Eight milling tools wait in a row of forks beside a robot, and this piece joins the forks to the rack's top beam. The beam is 90 mm wide and 1,020 mm long, with a flat top. Measured from its centreline, the fork screws lie on a line 65 mm toward the robot: two M6 per fork, 40 mm apart, with the forks at 126 mm pitch about the middle. Fork and key above the shelf are 15 mm thick together, and the screws are 25 mm long. The tools hang on a line at 147 mm, are 63 mm across and weigh 1.3 kg each. The rack is welded and painted, and 60 are built a year.

This is a flat plate that overhangs its beam, so I cut it from S235, which welds to the rack. It is 1,020 × 130 mm: flush with the beam's back and ends, and 40 mm beyond its front face.

The screw line then falls 20 mm clear of the beam and 20 mm from the plate's front edge. The sixteen M6 threads can run right through, and nothing has to reach inside the beam. The front edge ends 30 mm short of the hanging tools.

Tool weight hardly loads it: eight tools of 13 N make about 100 N. Thread length sets the thickness instead. At 10 mm an M6 screw has more than one and a half diameters of thread, and a 25 mm screw ends flush underneath. The threads are masked when the rack is painted.

CAD program (build123d, mm):

```python
"""Rack shelf. It lies on z = 0, the beam's top, with y toward the robot; y = 0 is the plate's middle, 20 mm in front of the beam's centreline."""

import math
from collections import namedtuple
from types import SimpleNamespace as Sizes
from build123d import *

X, Y, Z = Vector(1, 0, 0), Vector(0, 1, 0), Vector(0, 0, 1)
CUT = Mode.SUBTRACT
Drilling = namedtuple("Drilling", "at along d depth tap tap_depth through seat ream lead_in pitch", defaults=(0, 0, True, None, False, 0, 0))
PITCH = {3: 0.5, 4: 0.7, 5: 0.8, 6: 1, 8: 1.25, 10: 1.5, 12: 1.75, 16: 2, 20: 2.5, 24: 3}
RACK = Sizes(x=345, span=930, y=-1740, top=865, lift=35, cross_y=-1085, end=(170, 100, 10), end_holes=(134, 50), gusset=(150, 150, 6), gusset_hole=50,
             pad=12, foot=(90, 190, 20), shelf=(1020, 130, 10), forks=8, pitch=126, filled=3)
TOOL_FORK = Sizes(w=76, t=12, back=100, front=22, mouth=52.3, flare=4, play=0.2, holes=40, hole_back=82)


def on(origin, z=Z, x=None):
    """The place at origin whose z points the given way."""
    return Plane(Vector(origin), x_dir=x or (Y if abs(Vector(z).X) > 0.999 else X - Vector(z) * Vector(z).X), z_dir=z).location


def outline(corners, plane=Plane.XY):
    """A face through corners (u, v) or (u, v, radius)."""
    spots, runs = [Vector(c[0], c[1]) for c in corners], []
    for k, corner in enumerate(corners):
        p = spots[k]
        if len(corner) < 3:
            runs.append([p])
            continue
        a, b = (spots[k - 1] - p).normalized(), (spots[(k + 1) % len(spots)] - p).normalized()
        half = math.acos(a.dot(b)) / 2
        reach = corner[2] / math.tan(half)
        runs.append([p + a * reach, p + (a + b).normalized() * (corner[2] / math.sin(half) - corner[2]), p + b * reach])
    edges = []
    for run, following in zip(runs, runs[1:] + runs[:1]):
        if len(run) == 3:
            edges.append(Edge.make_three_point_arc(*run))
        if (run[-1] - following[0]).length > 1e-6:
            edges.append(Edge.make_line(run[-1], following[0]))
    return plane * Face(Wire(edges))


def panel(length, width, r=0, plane=Plane.XY, at=(0, 0)):
    """A rectangle about a point, with round corners."""
    return outline([(at[0] + i * length / 2, at[1] + j * width / 2, r)[:3 if r else 2] for i, j in ((-1, -1), (1, -1), (1, 1), (-1, 1))], plane)


def stepped(start, *steps, edge=0.5, bore=False):
    """A turned contour (diameter, z) from steps (diameter, up to z), with a lead-in on every outer corner."""
    way, contour = -1 if bore else 1, []
    for k, (d, end) in enumerate(steps):
        free = [not 0 <= j < len(steps) or way * (d - steps[j][0]) > 2 * edge for j in (k - 1, k + 1)]
        contour += [(d - 2 * way * edge, start), (d, start + edge)] if free[0] and edge else [(d, start)]
        contour += [(d, end - edge), (d - 2 * way * edge, end)] if free[1] and edge else [(d, end)]
        start = end
    return contour


def half_section(outside, inside=None):
    """The face that is revolved about z."""
    inside = inside or [(0, outside[0][1]), (0, outside[-1][1])]
    return outline([(d / 2, z) for d, z in [*outside, *reversed(inside)]], Plane.XZ)


def grid(place, spans, z=0):
    """The corners of a rectangle, or the two ends of a line."""
    return [(place * Pos(x, y, z)).position for x in sorted({-spans[0] / 2, spans[0] / 2}) for y in sorted({-spans[1] / 2, spans[1] / 2})]


def tapped(points, along, m, depth, through=False, fine=0):
    pitch = fine or PITCH[m]
    return [Drilling(Vector(p), along, round(m - pitch + 0.01, 1), depth if through else depth + 3 * pitch, m, depth, through, pitch=pitch) for p in points]


def drill(holes):
    """Cuts holes in the piece that is being built. Threads are plain, at their major diameter."""
    cutters = []
    for h in holes:
        steps = [s for s in (h.seat, (h.tap, h.tap_depth) if h.tap else None) if s]
        if not (h.tap and h.tap_depth >= h.depth):
            steps.append((h.d, h.depth))
        point = 0 if h.through else h.d / 2 / math.tan(math.radians(59))
        wall = stepped(-1, *steps, edge=0)
        if h.lead_in:
            wall[:1] = [(h.d + 2 * h.lead_in + 2, -1), (h.d, h.lead_in)]
        section = half_section(wall, [(0, -1), (0, h.depth + point)])
        cutters.append(on(h.at, h.along) * Solid.revolve(section, 360, Axis.Z))
    if cutters:
        add(cutters, mode=CUT)


FORK_PLACES = [Pos((k - (RACK.forks - 1) / 2) * RACK.pitch, RACK.shelf[1] / 2 - 20 + TOOL_FORK.hole_back, RACK.shelf[2]) for k in range(RACK.forks)]
FORK_SCREWS = grid(Pos(0, -TOOL_FORK.hole_back), (TOOL_FORK.holes, 0))
SHELF_HOLES = tapped([(place * Pos(p)).position for place in FORK_PLACES for p in FORK_SCREWS], -Z, 6, RACK.shelf[2], True)
face = panel(*RACK.shelf[:2], 5)
t = RACK.shelf[2]
holes = SHELF_HOLES
windows = ()

with BuildPart() as part:
    extrude(face, t, dir=Z)
    if windows:
        extrude(list(windows), t, dir=Z, mode=CUT)
    drill(holes)

result = part.part
```
